- Holds a customer's 8 mm inductive sensor upright at the end of a gripper.
- Datum: x from the housing's end face, y and z from the middle of the sensor seat.
- Sensor axis: vertical, at x 5. It must slide to set its height, then be gripped without damage to its barrel.
- Housing: two M3 threads at y 7.5, z ±3, usable for 5 mm. An overhang above starts at z 9, with a notch 10 wide at y 0 that lets the sensor through; the base is at z -17.
- Access is from the outer end only, with a screwdriver.
- Load: the sensor's weight and an occasional tug on its cable.
- Used at both ends, so 2,000 a year.

A slit clamp grips the barrel all round and lets it slide when slack, which a set screw would not do without marking it. The block is 6061-T6, 10 x 23 x 12, reamed, milled and slit from bar, then anodised.

With an 8 mm seat in a 10 mm block, the walls beside the sensor are 1 mm, thin enough to flex. A 1.2 mm slit runs from the seat to the front, and an M2.5 screw at 7.5 mm draws it shut: clearance hole in the outer half, thread in the inner. The two M3 mounting holes lie on the other side of the seat, so clamping doesn't disturb them. All three screws are driven from the outer end. The 12 mm height leaves 3 mm below the overhang.

The model, in CadQuery:

```python
"""Sensor bracket. Here x is from the middle of the sensor seat, 5 mm out from the housing's end face."""

from math import sqrt
import cadquery as cq

EDGE = 0.3  # broken edges and lead-ins
BRACKET_T = 10
BRACKET_L = 23
BRACKET_H = 12
BRACKET_NOSE, BRACKET_HEEL = 2.5, 0.8
SENSOR_D = 8  # H7, for an M8 or plain 8 mm inductive sensor
SLIT_W = 1.2
BRACKET_HOLE_D = 3.4
BRACKET_SCREW_Y, BRACKET_SCREW_PITCH = 7.5, 6
CLAMP_SCREW = 2.5
CLAMP_HOLE_D = 2.9
CLAMP_Y = -7.5
CLAMP_SEAT_D, CLAMP_SEAT_DEPTH = 5.5, 1.5


def pair(pitch):
    return [-pitch / 2, pitch / 2]


def both_sides(half):
    """The outline that has these corners on one side of the X axis."""
    return half + [(x, -y) for x, y in reversed(half)]


CROWN_Z = BRACKET_H / 2 - BRACKET_NOSE  # where the bracket's rounded nose meets its chamfers
CROWN_Y = -sqrt((BRACKET_L / 2) ** 2 - CROWN_Z ** 2)
BRACKET_SIDE = [(CROWN_Y, CROWN_Z), (CROWN_Y + BRACKET_NOSE, BRACKET_H / 2),
                (BRACKET_L / 2 - BRACKET_HEEL, BRACKET_H / 2), (BRACKET_L / 2, BRACKET_H / 2 - BRACKET_HEEL)]

bracket = (
    cq.Workplane("YZ")
    .polyline(both_sides(BRACKET_SIDE))
    .threePointArc((-BRACKET_L / 2, 0), (CROWN_Y, CROWN_Z))
    .close()
    .extrude(BRACKET_T / 2, both=True)
)

# Sensor seat, slit toward the front
bracket = (
    bracket.copyWorkplane(cq.Workplane("XY", origin=(0, 0, BRACKET_H / 2)))
    .pushPoints([(0, 0)])
    .hole(SENSOR_D)
    .faces("|Z").edges("%CIRCLE").chamfer(EDGE)
    .cut(cq.Workplane("XY").box(SLIT_W, BRACKET_L, BRACKET_H).translate((0, -BRACKET_L / 2, 0)))
)

# Clamp screw across the slit, and two mounting screws
bracket = (
    bracket.copyWorkplane(cq.Workplane("YZ", origin=(BRACKET_T / 2, 0, 0)))
    .pushPoints([(CLAMP_Y, 0)])
    .cboreHole(CLAMP_HOLE_D, CLAMP_SEAT_D, CLAMP_SEAT_DEPTH, BRACKET_T / 2)
    .pushPoints([(CLAMP_Y, 0)])
    .hole(CLAMP_SCREW)
    .pushPoints([(BRACKET_SCREW_Y, z) for z in pair(BRACKET_SCREW_PITCH)])
    .hole(BRACKET_HOLE_D)
)

result = bracket
```
